- Joins the two half shells of an aircraft body along a short stretch of keel, from inside.
- Datum: x forward, y = 0 on the seam, z up from the floor.
- The shells are 0.8 mm thick and leave a 0.18 mm gap at y = 0. Their outer keel lies at z 154 at x -135 and z 148 at x -40, on a smooth curve. Allow 0.15 mm for adhesive.
- A leg block ends at x -110 and a hatch flange begins at x -32; both are bonded across the seam too.
- Air at 20 m/s (245 Pa) pushes on sides 190 mm high. Half of that comes to the keel.
- Outdoors, -20 to 60 °C. 200 a year.

The load is tiny: 245 Pa × 0.076 m × 0.095 m = 1.8 N over the whole stretch. What counts is that both shells lie flush and have enough lap to glue.

The strip is 16 mm wide, so each shell gets 8 mm. It is 76 mm long and stops 1 mm short of the block and of the flange. Its outer face follows the shells' inside, less the bond line, so it also lines the edges up.

It is 0.9 mm thick and printed in ASA like the shells, so the joint moves with them in heat and cold. It prints standing on one long edge, without supports.

The part in build123d (millimetres):

```python
"""Aft keel strip."""

import math
from bisect import bisect
from collections import namedtuple
from functools import cache
from itertools import accumulate
from build123d import *

GLUE = 0.15  # bond line between a skin and what it holds
SEAM_STRIP = (16, 0.9)
SHELL_DRAFT = 1.5  # degrees, at the parting of pod and booms
POD = ((-368, 26, 195, 275, 237, 2.3, 2.3), (-300, 47, 176, 283, 250, 2.4, 2.6), (-220, 65, 162, 294, 266, 2.6, 2.9),
       (-135, 80, 154, 312, 282, 2.8, 3), (-40, 90, 148, 331, 296, 3.4, 3), (60, 94, 146, 337, 300, 3.6, 3),
       (160, 95, 146, 338, 290, 2.9, 3), (260, 94, 146, 338, 268, 2.5, 3), (360, 88, 146, 332, 248, 2.4, 2.8),
       (440, 76, 148, 313, 234, 2.3, 2.6), (510, 56, 159, 280, 222, 2.2, 2.3), (560, 35, 178, 247, 213, 2.1, 2.1),
       (585, 19, 192, 225, 209, 2, 2), (596, 7, 200, 214, 207, 2, 2))
POD_WALL = 0.8
LEG_FRAME_X = -145
AVIONICS_Z = 230
PAYLOAD_X = 45
PAYLOAD_PLATE = (124, 88)
Bow = namedtuple("Bow", "x top flat block tray seat widths")
REAR_BOW = Bow(LEG_FRAME_X, 151, 50, 168.5, AVIONICS_Z, (-20, 35), (53, 30, 30))  # wider under the belly


def sin(degrees):
    return math.sin(math.radians(degrees))


def cos(degrees):
    return math.cos(math.radians(degrees))


def tan(degrees):
    return math.tan(math.radians(degrees))


def between(points, u):
    """Straight interpolation in a table of (u, v) whose u rises."""
    k = min(max(bisect([p[0] for p in points], u), 1), len(points) - 1)
    (u0, v0), (u1, v1) = points[k - 1], points[k]
    return v0 + (v1 - v0) * (u - u0) / (u1 - u0)


def blend(rows, x):
    """The row at x, on fair curves that pass through the given rows and never overshoot them."""
    k = min(max(bisect([r[0] for r in rows], x) - 1, 0), len(rows) - 2)
    step = rows[k + 1][0] - rows[k][0]
    t = (x - rows[k][0]) / step

    def slope(i, column):
        p, q = ((rows[j + 1][column] - rows[j][column]) / (rows[j + 1][0] - rows[j][0]) for j in (max(i - 1, 0), min(i, len(rows) - 2)))
        return 2 * p * q / (p + q) if p * q > 0 else 0

    return [(1 + 2 * t) * (1 - t) ** 2 * rows[k][c] + t * (1 - t) ** 2 * step * slope(k, c)
            + t * t * (3 - 2 * t) * rows[k + 1][c] + t * t * (t - 1) * step * slope(k + 1, c) for c in range(1, len(rows[0]))]


@cache
def contour(rows, x, wall=0, count=24):
    """Evenly spaced (y, z) up the left side of a pod or boom section, wall inside the skin."""
    if wall:
        fine, aft, fore = (contour(rows, x + d, 0, 96) for d in (0, -0.25, 0.25))
        points = []
        for k in range(0, 97, 96 // count):
            (y0, z0), (y1, z1) = fine[max(k - 1, 0)], fine[min(k + 1, 96)]
            ny, nz, _ = Vector((z1 - z0) * (0 < k < 96), y0 - y1).normalized()
            depth = wall * math.hypot(1, 2 * ((fore[k][0] - aft[k][0]) * ny + (fore[k][1] - aft[k][1]) * nz))
            points.append((fine[k][0] - depth * ny, fine[k][1] - depth * nz))
        return points
    half, keel, crown, mid, above, below = blend(rows, x)
    fine = []
    for angle in range(-90, 91):
        high, n = (crown - mid, above) if angle > 0 else (mid - keel, below)
        radius = (cos(angle) ** n + abs(sin(angle)) ** n) ** (-1 / n)
        y = round(half * radius * cos(angle), 9)
        fine.append((y, mid + (high - tan(SHELL_DRAFT) * y) * radius * sin(angle)))
    run = [0, *accumulate(math.dist(a, b) for a, b in zip(fine, fine[1:]))]
    tables = [list(zip(run, column)) for column in zip(*fine)]
    return [tuple(between(table, run[-1] * k / count) for table in tables) for k in range(count + 1)]


rows = POD
wall = POD_WALL
start = REAR_BOW.x + REAR_BOW.seat[1] + 1
end = PAYLOAD_X - PAYLOAD_PLATE[0] / 2 - 16
side = -1

width, thick = SEAM_STRIP
sections = []
for x in (start + (end - start) * k / 12 for k in range(13)):
    line = contour(rows, x, wall + GLUE, 96)[::-side][:30]
    outer = [Vector(x, y, between(line, abs(y))) for y in (width * k / 4 for k in range(-2, 3))]
    inner = [p - (0, 0, side * thick) for p in outer]
    faces = [Edge.make_spline(points, parameters=list(range(5))) for points in (outer, inner)]
    sections.append(Wire([faces[0], Edge.make_line(outer[-1], inner[-1]), faces[1], Edge.make_line(inner[0], outer[0])]))
with BuildPart() as strip:
    add(Solid.make_loft(sections))

result = strip.part
```
